A sliding latch holds down a drone's battery, which springs push upward. I need the housing that guides this latch on the deck. Measure x outward from the aircraft's centre along the slide, and z up from the deck.

The latch has two rails, 12.6 mm wide overall, x = 67.4 to 79.6, with their tops at z = 4.6. A stem 8 mm wide rises from them at x = 69.6 to 77. Its handle passes over you at z = 7. It slides 4.8 mm outward, where you stop it; the deck stops it inward. A coil spring, 4 mm outside and 3.1 inside, lies at z = 2.3 from x = 70.8 to 84.4 and pushes on you with up to 6.5 N.

The battery's edge reaches x = 66.5. The deck has 2.5 mm holes at x = 75, 13.5 mm either side, for 2.2 mm tapping screws from below; 4.5 mm of each stands above it.

The latch lifts with up to 25 N at x = 65.5. Rain reaches everything. 600 a year.

The part is a low bridge with a channel underneath and a slot through its roof. At 600 a year I print it in PA12 powder, which needs no cores, and tumble it so that the latch runs smoothly.

The channel is 12.9 mm wide, 0.15 mm a side over the rails, and its roof is at 4.6 mm, where they bear. The slot is 8.6 mm wide for the stem and runs 0.5 mm past its travel. The channel ends at x = 84.4, so the rails stop there after 4.8 mm. A tapered 2.6 mm peg on that end wall centres the spring.

The lift tips the latch, so the front of its rails presses up with about 29 N. Each lip of the roof takes half of this 1.1 mm from its root. Over 5 mm of length and 2.2 mm of thickness that is 4 MPa, which is low for PA12.

The top is at 6.8 mm, 0.2 mm under the handle. Two 1.8 mm pilot holes, 5.6 mm deep, take the screws.

CAD program (FreeCAD, mm):

```python
"""Latch base. The deck, from which the brief measures z, lies at z = 306 here."""

import math
import FreeCAD as App
import Part
from FreeCAD import Vector

FIT = 0.15  # play on each side of the latch's rails
PILOT_22 = 1.8
DECK_Z = 306
NOTCH_Z = 313
SLIDER_TRAVEL = 4.8
SPRING_U = 70.8
SPRING_L = 13.6
RAIL_HALF = 6.3
STEM_U = 77
BASE_SCREW = (75, 13.5)


def slope(degrees):
    return math.tan(math.radians(degrees))


def prism(points, h0, h1):
    """An outline at height h0, extruded to h1."""
    outline = Part.makePolygon([Vector(x, y, h0) for x, y in points + points[:1]])
    return Part.Face(outline).extrude(Vector(0, 0, h1 - h0))


def block(x0, x1, y0, y1, z0, z1):
    return Part.makeBox(x1 - x0, y1 - y0, z1 - z0, Vector(x0, y0, z0))


roof = NOTCH_Z - 2.4
top = NOTCH_Z - 0.2
base = prism([(67.2, -19), (78, -19), (86, -10), (86, 10), (78, 19), (67.2, 19)], DECK_Z, top)
rim = [e for e in base.Edges if e.CenterOfMass.z > top - 0.01 and e.CenterOfMass.x > 68]
base = base.makeChamfer(2, rim)
base = base.cut(block(66, SPRING_U + SPRING_L, -RAIL_HALF - FIT, RAIL_HALF + FIT, DECK_Z, roof))
base = base.cut(block(66, STEM_U + SLIDER_TRAVEL + 0.5, -4.3, 4.3, roof, NOTCH_Z))
seat = Part.makeCone(1.3, 1.3 - 2.5 * slope(5), 2.5,
                     Vector(SPRING_U + SPRING_L, 0, DECK_Z + 2.3), Vector(-1, 0, 0))  # seats the spring
base = base.fuse(seat).removeSplitter()

holes = []
for s in (1, -1):
    holes.append(Part.makeCylinder(PILOT_22 / 2, NOTCH_Z - 1.4 - DECK_Z,
                                   Vector(BASE_SCREW[0], s * BASE_SCREW[1], DECK_Z)))
    for u in (70, 76):  # small blind holes in its sides, which stay empty
        holes.append(Part.makeCylinder(1.5 / 2, 2, Vector(u, s * 19, DECK_Z + 3.5), Vector(0, -s, 0)))
base = base.cut(holes)

result = base
Part.show(result)
```
